Along the left edge of a robot's moving table, one part has to back the guide rail of a sliding shield and serve as the side datum for a well plate. Heights count from the table's top, lengths from a line 2 mm in front of the table's front edge. The rail is 17 mm wide and stands on edge against the outside, from 5 mm below the table's top to 12 above. Its four M3 screws sit 3.5 mm up, at 2.25, 75.75, 149.25 and 222.75. The plate, 142 mm long and 14 high, is pushed lightly against a face 8 mm in from the table's edge. A fence crosses behind at 230 mm, and the shield passes 16 mm up. The table is 5 mm thick and open from below. Spilt salt solution is likely; 30 are made a year.

Both jobs need straight, parallel faces, so this is a plain milled bar of 6061-T6, anodised against salt: 8 mm wide, 11 high and 232 long. The width follows from the plate's datum face.

The rail's lower 5 mm bears on the table's own edge and the rest on the bar, so 11 mm of height backs nearly all of it and stays 5 mm under the shield.

The bar starts 4 mm in front of the table, because the first rail screw is only 2.25 mm from the line. That leaves 4.25 mm of metal ahead of its centre. The four rail threads go right through the 8 mm.

Four M3 threads from below hold it to the table and keep the top free of screw heads. They stand at 30, 85, 140 and 195 mm, at least 9 mm from any rail screw, and are 8 mm deep.

The model, in build123d:

```python
"""Shield track."""

import math
from functools import cache
from build123d import *

PITCH = {2: 0.4, 2.5: 0.45, 3: 0.5, 4: 0.7}
CAP_HEAD = {2: 3.8, 2.5: 4.5, 3: 5.5, 4: 7}
DRILL_POINT = 118
SHIELD_RANGE = (-47, 104)  # it stands still while the table runs through its Y travel
TABLE_Y = (2, 237)
TABLE_Z = 112
TABLE_T = 5
TABLE_TOP = TABLE_Z + TABLE_T
FENCE_W = 7
FENCE_Y = TABLE_Y[1] - FENCE_W
TRACK_W, TRACK_H, TRACK_Y = 8, 11, (-2, FENCE_Y)
TRACK_SCREWS = (30, 85, 140, 195)
CHANNEL_RAIL_W = 17
RUNNER_L = 20
RUNNER_HOLES = 14
THUMB_Y = (55, 113)
THUMB_Z = TABLE_Z + CHANNEL_RAIL_W / 2
RUNNER_Y = (THUMB_Y[0] + RUNNER_HOLES / 2, THUMB_Y[1] - RUNNER_HOLES / 2)
END_SCREWS_Y = [y + end + side * (RUNNER_L + CAP_HEAD[3]) / 2 for y, end, side in zip(RUNNER_Y, SHIELD_RANGE, (-1, 1))]
MIDDLE_SCREWS_Y = [END_SCREWS_Y[0] + k * (END_SCREWS_Y[1] - END_SCREWS_Y[0]) / 3 for k in (1, 2)]
UP = (0, 0, 1)
RIGHT = (1, 0, 0)
REAR = (0, 1, 0)
CUT = Mode.SUBTRACT


def facing(point, way, across=None):
    """A place at point, with its z along way."""
    return Plane(origin=point, x_dir=across or (REAR if abs(way[0]) > 0.5 else RIGHT), z_dir=way).location


def half_section(profile):
    """The face to revolve about z, from (radius, z) corners."""
    return Face(Wire.make_polygon([(r, 0, z) for r, z in profile]))


def block(x, y, z, mode=Mode.ADD):
    with Locations((sum(x) / 2, sum(y) / 2, sum(z) / 2)):
        Box(abs(x[1] - x[0]), abs(y[1] - y[0]), abs(z[1] - z[0]), mode=mode)


def both(size):
    return -size / 2, size / 2


def point_length(d):
    return d / 2 / math.tan(math.radians(DRILL_POINT / 2))


def sink(points, way, wall):
    """Cuts a hole at each point; wall lists (radius, depth) from the mouth to the bottom."""
    tool = Solid.revolve(half_section([(0, 0), *wall] + ([(0, wall[-1][1])] if wall[-1][0] else [])), 360, Axis.Z)
    with Locations(*[facing(p, way) for p in points]):
        add(tool, mode=CUT)


def tap(points, way, d, depth, blind=True):
    core, drilled = d - PITCH[d], depth + 2 * PITCH[d]
    sink(points, way, [(d / 2, 0), (d / 2, depth)] + [(core / 2, depth), (core / 2, drilled), (0, drilled + point_length(core))] * blind)


@cache
def make_shield_track():
    """Lies along y, with the shield's rail on its outer face and the plates against its inner one."""
    with BuildPart() as track:
        block(both(TRACK_W), TRACK_Y, (0, TRACK_H))
        tap([(-TRACK_W / 2, y, THUMB_Z - TABLE_TOP) for y in END_SCREWS_Y + MIDDLE_SCREWS_Y], RIGHT, 3, TRACK_W, blind=False)
        tap([(0, y, 0) for y in TRACK_SCREWS], UP, 3, 8)
    return track.part


result = make_shield_track()
```
